Front housing of the needle lift, black and visible. Datum: middle of the lower edge of its flat rear seat; x right, z up.

M3 screws fix it to the lift at x ±16, z 6 and 78. An arm 10 mm wide comes through from behind on the centre line and travels between z 11 and the open top. In front of the wall sit a needle guide, 43.9 mm wide, on two M3 screws at x ±15, z 42, and a cup sensor on one at x 14, z 32. The sensor's 4-way plug passes at x 14, z 20 (15 x 7 mm way); a 2 mm tube passes at x 11, z 68. Rubber grommets behind both stand 1.2 mm proud of the lift. A cap lies on top at z 89, with M4 screws at x ±28, 20 mm forward.

The tower opening is 75.6 mm wide; a turning disc passes 26 mm in front of the seat, at z 27 to 31. A carelessly lifted disc pushes the guide up with 30 N, 36 mm forward. 200 a year.

A U seen from above suits all of this: two cheeks with a back wall between them. I mill it from black acetal, which needs no paint and holds threads, mostly from the front, and face the seat afterwards.

It is 74 mm wide, 0.8 mm clear of the opening on each side, and 24 mm deep at the disc's height, where it stands 2 mm behind the rim. The 44 mm bay centres the needle guide between cheeks 15 mm thick, which also take the cap's M4 threads. The arm's slot is 11 mm wide, starts at z 4.5 and is open at the top.

The back wall is 7 mm. 30 N at 29 mm before it, over the 4.75 mm from screw to the guide's edge, pulls the two M3 screws with 183 N together. Even if one took it all, its thread's cylinder would see 3.2 MPa with 6 mm engaged. Recesses 1.5 mm deep in the seat clear the grommets.

The model, in FreeCAD:

```python
"""Head. Origin: the middle of the lower edge of its seat."""

import FreeCAD as App
import Part
from FreeCAD import Vector

TOWER_Y = 313
SHELL_T = 3
PITCH = {2: 0.4, 2.5: 0.45, 3: 0.5, 4: 0.7, 6: 1}
CLEAR = {3: 3.4, 4: 4.5}
CBORE_D, CBORE_H = 6, 3.2  # for an M3 socket head
STROKE, OVERRUN = 45, 0.5
RISE = 3  # the last of the stroke, which draws the needle's point up into the needle guide
DIP = STROKE - RISE
UPRIGHT_Y = TOWER_Y + SHELL_T + 1  # the head's seat on the lift
HEAD_W, HEAD_Y, BROW_Y, BROW_Z, HEAD_TOP = 74, 293, 290.5, 192, 203
HEAD_Z = 114  # lower end, behind the disc
BAY_W, BAY_Y, SLOT_W, SLOT_Z, SLOT_R = 44, 310, 11, 124, 4
CAP_SCREW_X = 28
CAP_SCREW_Y = 297
HEAD_SCREW_X, HEAD_SCREW_Z = 16, 120
EYE_X = 14
EYE_Z = 134
EYE_EAR = 12
PLUG_WAY, PLUG_WAY_RECESS = (15, 7), (17.5, 9.5)  # passes a four-way plug
WASH_HOLE, WAY_D, WAY_RECESS = (11, 182), 4, (8, 1.5)  # the recess clears a grommet
PORT_Z = 157.6
WASH_BAND = 1.7
FORK_T = 1.5
HOLD_H = 9.5
HOLD_SCREW_X = 15
HOLD_TOP = PORT_Z + WASH_BAND + FORK_T
PLATE_T = 8
MOTOR_PLATE_Z = 90
CARRIAGE_H = 44
CARRIAGE_Z = MOTOR_PLATE_Z + PLATE_T + OVERRUN + DIP
TOP_PLATE_Z = CARRIAGE_Z + CARRIAGE_H + RISE + OVERRUN
UP = Vector(0, 0, 1)
FRONT = Vector(0, -1, 0)
REAR = Vector(0, 1, 0)


def across(corners, x0, x1):
    """Extrudes a (y, z) polygon from x0 to x1."""
    points = [Vector(x0, y, z) for y, z in corners]
    return Part.Face(Part.makePolygon(points + points[:1])).extrude(Vector(x1 - x0, 0, 0))


def holes(points, way, d, depth):
    """Holes into the face that looks the given way."""
    return [Part.makeCylinder(d / 2, depth, Vector(*p), way * -1) for p in points]


def drill_depth(d, depth):
    return depth + 3 * PITCH[d]


def tapped(points, way, d, depth):
    """Blind tapped holes, drilled three pitches deeper."""
    return holes(points, way, d, depth) + holes(points, way, d - PITCH[d], drill_depth(d, depth))


HOLD_SCREW_Z = HOLD_TOP - HOLD_H / 2
UPPER_SCREW_Z = TOP_PLATE_Z + PLATE_T / 2
HEAD_SCREWS = [(x * HEAD_SCREW_X, z) for x in (-1, 1) for z in (HEAD_SCREW_Z, UPPER_SCREW_Z)]
HEAD_TAPS = [(-HOLD_SCREW_X, HOLD_SCREW_Z), (HOLD_SCREW_X, HOLD_SCREW_Z), (EYE_X, EYE_Z + EYE_EAR)]
CAP_THREAD = 14.5


def upright_slot(size, x, z, y0, y1):
    """A round-ended slot, standing on end, from y0 to y1."""
    length, width = size
    r, h = width / 2, (length - width) / 2
    a, b = Vector(x - r, y0, z - h), Vector(x + r, y0, z - h)
    c, d = Vector(x + r, y0, z + h), Vector(x - r, y0, z + h)
    wire = Part.Wire([
        Part.Arc(a, Vector(x, y0, z - h - r), b).toShape(),
        Part.LineSegment(b, c).toShape(),
        Part.Arc(c, Vector(x, y0, z + h + r), d).toShape(),
        Part.LineSegment(d, a).toShape(),
    ])
    return Part.Face(wire).extrude(Vector(0, y1 - y0, 0))


def head_slot(top, y0, y1):
    """The slot for the needle side, open at the top, its lower corners rounded."""
    half, foot = SLOT_W / 2, SLOT_Z - HEAD_Z - SLOT_W / 2
    slot = Part.makeBox(SLOT_W, y1 - y0, top - foot, Vector(-half, y0, foot))
    corners = [
        e for e in slot.Edges
        if abs(e.CenterOfMass.z - foot) < 1e-4 and abs(abs(e.CenterOfMass.x) - half) < 1e-4
    ]
    return slot.makeFillet(SLOT_R, corners)


front, brow, bay, height = HEAD_Y - UPRIGHT_Y, BROW_Y - UPRIGHT_Y, BAY_Y - UPRIGHT_Y, HEAD_TOP - HEAD_Z
on_wall = lambda points: [(x, bay, z - HEAD_Z) for x, z in points]

part = across([(0, 0), (0, height), (brow, height), (brow, BROW_Z - HEAD_Z), (front, BROW_Z - HEAD_Z), (front, 0)], -HEAD_W / 2, HEAD_W / 2)
part = part.cut(Part.makeBox(BAY_W, bay - brow, height, Vector(-BAY_W / 2, brow, 0)))
part = part.cut(head_slot(height, bay, 0))

cuts = holes(on_wall(HEAD_SCREWS), FRONT, CLEAR[3], -bay)
cuts += holes(on_wall(HEAD_SCREWS), FRONT, CBORE_D, CBORE_H)
cuts += holes(on_wall([WASH_HOLE]), FRONT, WAY_D, -bay)
cuts += holes([(WASH_HOLE[0], 0, WASH_HOLE[1] - HEAD_Z)], REAR, *WAY_RECESS)
cuts.append(upright_slot(PLUG_WAY, EYE_X, EYE_Z - HEAD_Z, bay, 0))
cuts.append(upright_slot(PLUG_WAY_RECESS, EYE_X, EYE_Z - HEAD_Z, -WAY_RECESS[1], 0))
cuts += holes(on_wall(HEAD_TAPS), FRONT, 3, -bay)
cuts += tapped([(x * CAP_SCREW_X, CAP_SCREW_Y - UPRIGHT_Y, height) for x in (-1, 1)], UP, 4, CAP_THREAD)
for tool in cuts:
    part = part.cut(tool)

result = part.removeSplitter()
Part.show(result)
```
